In a foot-operated hydraulic pump, a crank roller drives this part and a spring returns it. Production is 3,000 a year.

Measured from the floor of the pump bore, in aluminium:
- A copper ring of 14.2 mm bore lies from 0 to 1.5.
- The steel barrel has a 14 mm bore from 1.5 to 31.5, then a 10 mm guide hole to 38. The step between them is the return stop.
- The roller, 18 mm in diameter and 9.5 mm wide, touches at 61.5 at rest and 46.7 at full stroke, where the floor is the stop. There it bears 2.7 mm off the axis.
- The spring pushes back with 112 to 186 N through a seat of 10.1 mm bore, whose outer face is at 57.3 at rest.
- An oil hole of 4.2 mm opens in the floor, 4 mm off the axis.

Pressure is up to 19 MPa. The roller pushes with 2.6 kN in service, for 1.1 million strokes, and 9.4 kN against the stop.

The roller's line contact decides the material. At 2.6 kN it makes about 1,100 MPa, and 1,200 where the roller bears off centre, so I use 100Cr6, hardened to 58 HRC and ground on head, stem and end face.

The head is 13.95 mm. Its groove, 4 mm wide with a 10.8 mm floor, holds a 2 mm O-ring squeezed 20 % and a 1.3 mm PTFE ring that keeps the O-ring out of the gap at 19 MPa. A 12 mm nose, 3 mm long, passes through the copper ring and meets the floor. It spreads 9.4 kN to an average of a little over 100 MPa on the aluminium.

The 9.95 mm stem runs in the guide hole, and the head's back face stops on the step. An 8 mm clip groove near the end holds the spring seat. With the roller off centre, 9.4 kN puts about 700 MPa there, which the hardened steel carries.

CAD program (build123d, mm):

```python
"""Pump piston.

Z runs from the end of the nose toward the roller. The nose lies 14.8 mm off the floor of the pump bore at rest, and on it at
full stroke. Names that end in _X are places at rest, measured from the crank's axis; the floor is at -67.
"""

from math import radians, sin
from build123d import *

JOINT_X = -57
RUNNING = 0.05
EDGE, LEAD = 0.3, 0.5
SEAL_LEAD_L = 1
DECK_H = 3
DECK_X = JOINT_X + DECK_H
PUMP_DEPTH = 13
LARGE_RING = (14.2, 18, 1.5)
REST_ANGLE = 8
PUMP_ANGLE = 35
CRANK_R = 25
ROLLER_D = 18
ROLLER_X = CRANK_R * sin(radians(REST_ANGLE))
PUMP_D = 14
PUMP_TRAVEL = ROLLER_X + CRANK_R * sin(radians(PUMP_ANGLE - REST_ANGLE))
BARREL_L = 36.5
BARREL_BORE_L = 30
BARREL_X = DECK_X - PUMP_DEPTH + LARGE_RING[2]
STEM_D, BUFFER_D, BUFFER_L = 10, 12, 3  # the buffer meets the block and ends the pedal's stroke
PISTON_X = DECK_X - PUMP_DEPTH + PUMP_TRAVEL
PISTON_L, HEAD_L = ROLLER_X - ROLLER_D / 2 - PISTON_X, BARREL_X + BARREL_BORE_L - PISTON_X
PISTON_GROOVE_D = 10.8
PISTON_GROOVE_AT = 6
PISTON_GROOVE_W = 4
PUMP_CLIP = (8, 16, 1)
CLIP_PLAY = 0.05
SEAT_L = 4
SEAT_X = BARREL_X + BARREL_L + PUMP_TRAVEL + 0.5  # the piston bottoms before the seat meets the barrel
PUMP_CLIP_AT = SEAT_X + SEAT_L - PISTON_X


def starts(d, z, edge=EDGE, run=None):
    """A diameter that begins at z with a chamfer."""
    return [(d - 2 * edge, z), (d, z + (run or abs(edge)))]


def ends(d, z, edge=EDGE, run=None):
    """A diameter that ends at z with a chamfer; a negative edge opens a bore."""
    return [(d, z - (run or abs(edge))), (d - 2 * edge, z)]


PISTON_OUTLINE = [
    *starts(BUFFER_D, 0), (BUFFER_D, BUFFER_L), *starts(PUMP_D - RUNNING, BUFFER_L, LEAD, SEAL_LEAD_L),
    *ends(PUMP_D - RUNNING, HEAD_L, LEAD), (STEM_D - RUNNING, HEAD_L), *ends(STEM_D - RUNNING, PISTON_L, LEAD)]


def half_section(outline, bore=None):
    """Half the section of a round piece, to revolve about Z."""
    bore = bore or [(0, outline[0][1]), (0, outline[-1][1])]
    with BuildSketch(Plane.XZ) as half:
        Polygon(*[(d / 2, z) for d, z in outline + bore[::-1]], align=None)
    return half.sketch


def band(inner, outer, length, z=0):
    """Half the section of a plain ring or groove."""
    return half_section([(outer, z), (outer, z + length)], [(inner, z), (inner, z + length)])


def clip_groove(clip, z):
    """Half the section of the groove for an E-clip that lies at z."""
    groove_d, outside, thickness = clip
    return band(groove_d, outside, thickness + CLIP_PLAY, z - CLIP_PLAY)


with BuildPart() as piston:
    revolve(half_section(PISTON_OUTLINE))
    revolve(band(PISTON_GROOVE_D, PUMP_D, PISTON_GROOVE_W, PISTON_GROOVE_AT), mode=Mode.SUBTRACT)
    revolve(clip_groove(PUMP_CLIP, PUMP_CLIP_AT), mode=Mode.SUBTRACT)

result = piston.part
```
